Four contact leaves must move as one with a relay's armature, yet stay insulated from it and from each other. Measure from the hinge edge, armature upright: y forward from its rear face, z up.

- Leaves: 2.6 x 0.23, at x ±2.2 and ±6.6, mid-planes at y 3.19, straight from z -8.3 to 0.8. Each has a 1.5 hole at z -5.2. Each contact pushes with 0.14 N at z -18.6.
- Armature and an insulating plate: 1.9 thick together, with 1.8 holes at x ±5.5, z -5.2.
- Cover: front wall at y 7.1, side walls at x ±9.3. At rest the armature leans 2.6° forward at the bottom. It leaves its guides if it jumps 1.0 forward; a knock mustn't allow that.

Poles carry 240 V; it reaches about 115 °C. Plastic must be V-0. 1,000,000 a year.

The leaves need exact places and insulation, so I mould the carrier round them, in PBT-GF30 V0, which bears the heat. The bar is 17 wide, 3.8 high and 2.6 thick, with the leaves in its middle. Plastic runs through their 1.5 holes and anchors them.

Two 1.6 studs on the back pass through plate and armature. They are heat staked behind the steel into heads 2.4 across and 0.5 high. They resist 4 x 0.14 x 13.4 = 7.5 N mm from the contacts.

Five fins, 0.8 thick and 5.0 high, stand between and outside the leaves and lengthen the path from pole to pole. They reach y 6.4. With the armature leaning at rest, they are about 0.4 from the cover, so in a knock they meet it before the armature has moved 1.0. Their front edges are rounded by 0.4.

The model, in FreeCAD:

```python
"""Carrier."""

import FreeCAD as App
import Part
from FreeCAD import Vector
from math import radians, tan

BLADE_T = 0.5
PITCH = 4.4
POLES = [(i - 1.5) * PITCH for i in range(4)]
GAPS = [-PITCH, 0, PITCH]
NC_Y = 9.75
YOKE_TOP = 33.7
HINGE_Y = 5.3
CONTACT_Z = 15.2
FIXED_H = 0.7
MOVING_H = 0.8
SWING = 2.6
ROCKER = App.Placement(Vector(0, HINGE_Y, YOKE_TOP), App.Rotation(Vector(1, 0, 0), SWING))
ARMATURE_T = 1.2
SHIELD_T = 0.7
BAR_X, BAR_Z, BAR_H, FIN_T, FIN_H, FIN_Y = 8.5, -5.2, 3.8, 0.8, 5.0, 6.4  # in a knock the fins meet the cover before the armature leaves its guides
STUD_X = 5.5
STUD_D = 1.6
STUD_HEAD = 2.4
STUD_H = 0.5
ANCHOR_D = 1.5
STUDS = [(-STUD_X, BAR_Z), (STUD_X, BAR_Z)]
LEAF_W, LEAF_T = 2.6, 0.23
KNEE_Z, KNEE_ANGLE, TAIL_Z = -8.3, 8, 0.8
CONTACT_Y = NC_Y - BLADE_T / 2 - FIXED_H - MOVING_H - LEAF_T / 2
CONTACT_AT = ROCKER.inverse().multVec(Vector(0, CONTACT_Y, CONTACT_Z))
LEAF_Y = CONTACT_AT.y + (KNEE_Z - CONTACT_AT.z) * tan(radians(KNEE_ANGLE))


def make_leaf(x):
    """The straight run of the leaf at x, from knee to tail."""
    leaf = Part.makeBox(LEAF_W, LEAF_T, TAIL_Z - KNEE_Z, Vector(x - LEAF_W / 2, LEAF_Y - LEAF_T / 2, KNEE_Z))
    # the carrier's plastic runs through here
    anchor = Part.makeCylinder(ANCHOR_D / 2, 1, Vector(x, LEAF_Y - 0.5, BAR_Z), Vector(0, 1, 0))
    return leaf.cut(anchor)


staked = True

back = ARMATURE_T + SHIELD_T

# a fin on each side of every leaf
fins = []
for x in (-BAR_X, *GAPS, BAR_X):
    fin = Part.makeBox(FIN_T, FIN_Y - back, FIN_H, Vector(x - FIN_T / 2, back, BAR_Z - FIN_H / 2))
    edges = [
        e for e in fin.Edges
        if abs(e.CenterOfMass.y - FIN_Y) < 1e-6 and abs(e.Length - FIN_T) < 1e-6
    ]
    fins.append(fin.makeFillet(0.4, edges))

bar = Part.makeBox(2 * BAR_X, 2 * (LEAF_Y - back), BAR_H, Vector(-BAR_X, back, BAR_Z - BAR_H / 2))

studs = []
stud_l = back if staked else back + STUD_H * (STUD_HEAD / STUD_D) ** 2
for x, z in STUDS:
    studs.append(Part.makeCylinder(STUD_D / 2, stud_l, Vector(x, back, z), Vector(0, -1, 0)))
    if staked:
        studs.append(Part.makeCylinder(STUD_HEAD / 2, STUD_H, Vector(x, 0, z), Vector(0, -1, 0)))

carrier = bar.multiFuse(fins + studs).removeSplitter()
for x in POLES:
    carrier = carrier.cut(make_leaf(x))

result = carrier.removeSplitter()
Part.show(result)
```
